A vertical ball screw lifts a tool head, and this part carries its nut's force into the sliding saddle.

Origin on the screw's axis at the saddle's mid-height; y points to the saddle, z up.

- Nut: body 24 mm in diameter and 30 mm long, hanging under a 10 mm flange. The flange's underside is at z = 15. It has 4.5 mm holes at (±13.86, ±8).
- Saddle: a milled face at y = 21.5, 48 mm wide, on a web 7 mm thick. It has 4.5 mm holes at x = ±8, z = ±8.
- A sheet cover encloses the space, with inner faces at y = -26.8 and x = ±48.8.

The screw pushes or pulls with 170 N continuously and 320 N at peak. The nut must stay square to the saddle, or it will bind. The space is dry, with some grease. One per machine, 200 a year.

A solid block milled from 6061 plate keeps the bore and the saddle's face in fixed relation. It measures 44 x 38.5 x 30 mm. The 30 mm height matches the nut's body, so the 24.05 mm bore guides it over its whole length, and the flange lies flat on top.

The axis stands 21.5 mm off the saddle, so 320 N tips the block with about 6,900 N mm. Four M4 screws at ±8 mm hold it; the two that are loaded most see about 140 N each.

The flange's M4 threads are 8 mm deep. Those in the back are 6.5 mm deep, because the bore lies behind them. About 5 mm of wall remains in front of the bore and 10 mm at each side, and the cover is still well clear.

The part in build123d (millimetres):

```python
"""Nut holder."""

import math
from functools import cache
from build123d import *

UP, DOWN, RIGHT, LEFT, REAR, FRONT = (Vector(v) for v in ((0, 0, 1), (0, 0, -1), (1, 0, 0), (-1, 0, 0), (0, 1, 0), (0, -1, 0)))
SIDES = (-1, 1)
PITCH = {3: 0.5, 4: 0.7, 5: 0.8, 6: 1, 8: 1.25}
LEAD_IN = 0.3
BEAM_WEB_Y = 610
BLOCK_TOP = 22.5
SADDLE_T = 7
SADDLE_TOP = 41
SADDLE_FACE = BLOCK_TOP + SADDLE_T
Z_BACK = BEAM_WEB_Y - SADDLE_TOP
SCREW_Y = 518
NUT_D = 24
NUT_SCREW = (13.86, 8)
NUT_HOLDER_H = 30
NUT_HOLDER_SCREW = 8


def normal_to(axis, at=0):
    """The sketch plane across an axis. X: y, z. Y: x, z. Z: x, y."""
    return {"X": Plane.YZ.offset(at), "Y": Plane.XZ.offset(-at), "Z": Plane.XY.offset(at)}[axis]


def outline(points, plane=Plane.XY, voids=()):
    """A sketch through (u, v) corners; (u, v, r) is a corner with a radius."""
    with BuildSketch(plane) as sketch:
        for loop, mode in [(points, Mode.ADD), *((void, Mode.SUBTRACT) for void in voids)]:
            with BuildSketch(mode=mode) as shape:
                Polygon(*[p[:2] for p in loop], align=None)
                for r in sorted({p[2] for p in loop if len(p) > 2}):
                    spots = [p[:2] for p in loop if p[2:] == (r,)]
                    fillet([v for v in shape.vertices() if any(math.dist((v.X, v.Y), s) < 1e-4 for s in spots)], r)
    return sketch.sketch


def prism(axis, points, start, end, mode=Mode.ADD, voids=()):
    """An outline extruded along an axis."""
    way = {"X": RIGHT, "Y": REAR, "Z": UP}[axis]
    extrude(outline(points, normal_to(axis, min(start, end)), voids), abs(end - start), dir=way, mode=mode)


def frame(u0, u1, v0, v1, r=0):
    """The corners of a rectangle."""
    return [(u, v, r) if r else (u, v) for u, v in ((u0, v0), (u1, v0), (u1, v1), (u0, v1))]


def four(u, v):
    return [(a * u, b * v) for a in SIDES for b in SIDES]


def facing(point, way):
    """A place at a point, with its z along a direction."""
    return Plane(origin=point, z_dir=way).location


def turned(profile):
    """A solid of revolution about z, from (radius, z) corners."""
    with BuildPart() as piece:
        revolve(outline(profile, Plane.XZ), Axis.Z)
    return piece.part


def feature(profile, points, way, mode=Mode.SUBTRACT):
    """A turned feature at each point; its z looks along way, out of the face."""
    tool = turned(profile)
    with Locations(*[facing(p, way) for p in points]):
        add(tool, mode=mode)


def tapped(points, way, size, depth):
    """Blind threads, with the tap drill three pitches deeper."""
    core, floor = (size - PITCH[size]) / 2, -depth - 3 * PITCH[size]
    feature([(0, 0), (size / 2, 0), (size / 2, -depth), (core, -depth), (core, floor), (0, floor - 0.6 * core)], points, way)


def reamed(points, way, d, depth, blind=False):
    """Close holes with a lead-in; a blind one ends in the drill's point."""
    feature([(0, 0), (d / 2 + LEAD_IN, 0), (d / 2, -LEAD_IN), (d / 2, -depth), (0, -depth - 0.3 * d * blind)], points, way)


def at_z(points, z):
    return [(x, y, z) for x, y in points]


def at_y(points, y):
    return [(x, y, z) for x, z in points]


NUT_HOLDER_BACK = Z_BACK - SADDLE_FACE - SCREW_Y


@cache
def make_nut_holder():
    """Origin: its middle on the ball screw's axis"""
    top = NUT_HOLDER_H / 2
    with BuildPart() as piece:
        prism("Z", frame(-22, 22, -17, NUT_HOLDER_BACK, 2), -top, top)
        reamed([(0, 0, top)], UP, NUT_D + 0.05, NUT_HOLDER_H)
        tapped(at_z(four(*NUT_SCREW), top), UP, 4, 8)
        tapped(at_y(four(NUT_HOLDER_SCREW, NUT_HOLDER_SCREW), NUT_HOLDER_BACK), REAR, 4, 6.5)
    return piece.part


result = make_nut_holder()
```
